Under this lid a toothed rack slides to and fro, and on top of it a combat robot's hammer arm lands when it strikes backwards. One a year.

- Datum: the hammer's pivot, on the centreline; distances run to the rear.
- The hull ends at 350 mm. Brackets beside the pivot reach back to 49 mm.
- The lid lies on two steel edgings whose outer sides are 180 mm apart. M6 threads: ±78 mm from the centreline, at 68, 180 and 313 mm.
- Flush with the edgings, a steel pad fills the space between them from 310 to 350 mm, with M6 threads ±46 mm from the centreline at 339 mm.
- The arm's buffer, 50 mm across, touches at 335 mm and presses hardest at about 327 mm, with 6 kN; design for 15 kN.
- The rack's teeth pass 3 mm below the lid. Two ribs beside them support it.
- Mass: 0.5 kg at most.

The landing looks like the hard case, but the steel pad lies right under it. The plate is only squeezed: 15 kN over about 40 × 50 mm is 7.5 MPa. What matters is that it doesn't sag onto the teeth, and the ribs see to that.

So 3 mm 6061-T6 is enough, at 0.44 kg; steel would weigh 1.3 kg. The plate is 301 × 180 mm, from the brackets to the end of the hull and flush with the edgings' outer sides. Eight 6.6 mm holes take the M6 screws. The two at 339 mm hold the edge down next to the landing point. A 10 mm hole lies 46 mm behind the front edge. It is laser-cut flat, with 1 mm corner radii, and left bare.

CAD program (CadQuery, mm):

```python
"""Rear cover. x runs forward from the hammer's pivot, so distances to the rear are negative; z = 0 is the underside."""

import cadquery as cq

BODY_L = 700
COVER_T = 3
CLEAR = {3: 3.4, 4: 4.5, 5: 5.5, 6: 6.6, 8: 9, 10: 10.5, 12: 13, 16: 17}  # clearance holes
SPINE_Y = 90
COVER_ROW, COVER_ROW_Y, COVER_END_Y = (68, 180, 313), 78, 46
REAR_COVER = (-BODY_L / 2, -49)
COVER_HOLE_D, COVER_HOLE_AT = 10, (95, -66)
PAD_SCREW = 11
PAD_EDGES = (337, REAR_COVER[0])
SIDES = (1, -1)  # left, right

REAR_COVER_SCREWS = [(-x, s * COVER_ROW_Y) for x in COVER_ROW for s in SIDES] + [(PAD_EDGES[1] + PAD_SCREW, s * COVER_END_Y) for s in SIDES]
ends = REAR_COVER
screws = REAR_COVER_SCREWS
way = -1

plate = (
    cq.Workplane("XY")
    .center(sum(ends) / 2, 0)
    .rect(ends[1] - ends[0], 2 * SPINE_Y)
    .extrude(COVER_T)
    .edges("|Z")
    .fillet(1)
)
plate = (
    plate.cut(cq.Workplane("XY").pushPoints(screws).circle(CLEAR[6] / 2).extrude(COVER_T))
    .cut(cq.Workplane("XY").moveTo(way * COVER_HOLE_AT[0], COVER_HOLE_AT[1]).circle(COVER_HOLE_D / 2).extrude(COVER_T))
)

result = plate
```
